The plastic lid of a hot water bath turns on two bought friction hinges. Each hinge leaf needs a threaded backing, one inside the lid and one standing on the tank's rim. One plate should serve both places.

- Leaf: 43 mm wide, 5 mm thick, with two countersunk M4 screws 27 mm apart.
- On the rim: the screw row is 10.5 mm above the stainless 304 rim, and the leaf leans 3° from upright. The plate must hold the leaf up by itself and be fixed to the rim for good. Screws reach 5 mm past the leaf.
- In the lid: the plate lies on the inside of a 4 mm wall and spreads the screws' pull. Screws reach 6 mm past the wall.
- Each hinge slips at 1.2 N m.
- Steam and condensate, up to 100 °C.
- 4,000 a year.

One plate for both places means one drawing and one batch, so the harder place sets the size. On the rim the plate stands on its lower edge and takes the hinge's torque there. At 43 mm wide and 4 mm thick the stress is 1,200 / (43 x 4²/6) = 10 MPa.

The 4 mm is chosen for the threads: M4 gets nearly six turns, enough to do without nuts inside the lid.

Stainless 304 welds to the rim and stands the steam. The outline, 43 x 18 mm with 1 mm corners, is laser cut, and the two holes are then drilled and tapped.

The holes sit off centre, 10.3 mm from one long edge and 7.7 mm from the other. The longer side goes down to the rim. Because the plate leans 3°, one corner of that edge touches and the other stands 0.2 mm clear, which the weld fills.

The model, in build123d:

```python
"""Hinge plate. Two lie inside the lid's wall; two stand welded on the tank's rim."""

from math import radians, tan
from build123d import *

LID_DRAFT = 3
HINGE_L = 43
HINGE_LEAF = 18
HINGE_UP = 22.5
HINGE_HOLES, HINGE_ROW, PLATE_T = (-13.5, 13.5), 12, 4
LEAN = tan(radians(LID_DRAFT))
CUT = Mode.SUBTRACT
tapped = True

with BuildPart() as plate:
    with BuildSketch():
        with Locations((0, HINGE_LEAF / 2 + HINGE_ROW - HINGE_UP + PLATE_T * LEAN)):
            RectangleRounded(HINGE_L, HINGE_LEAF, 1)
        if tapped:
            with Locations(*[(u, 0) for u in HINGE_HOLES]):
                Circle(2, mode=CUT)
    extrude(amount=PLATE_T)

result = plate.part
```
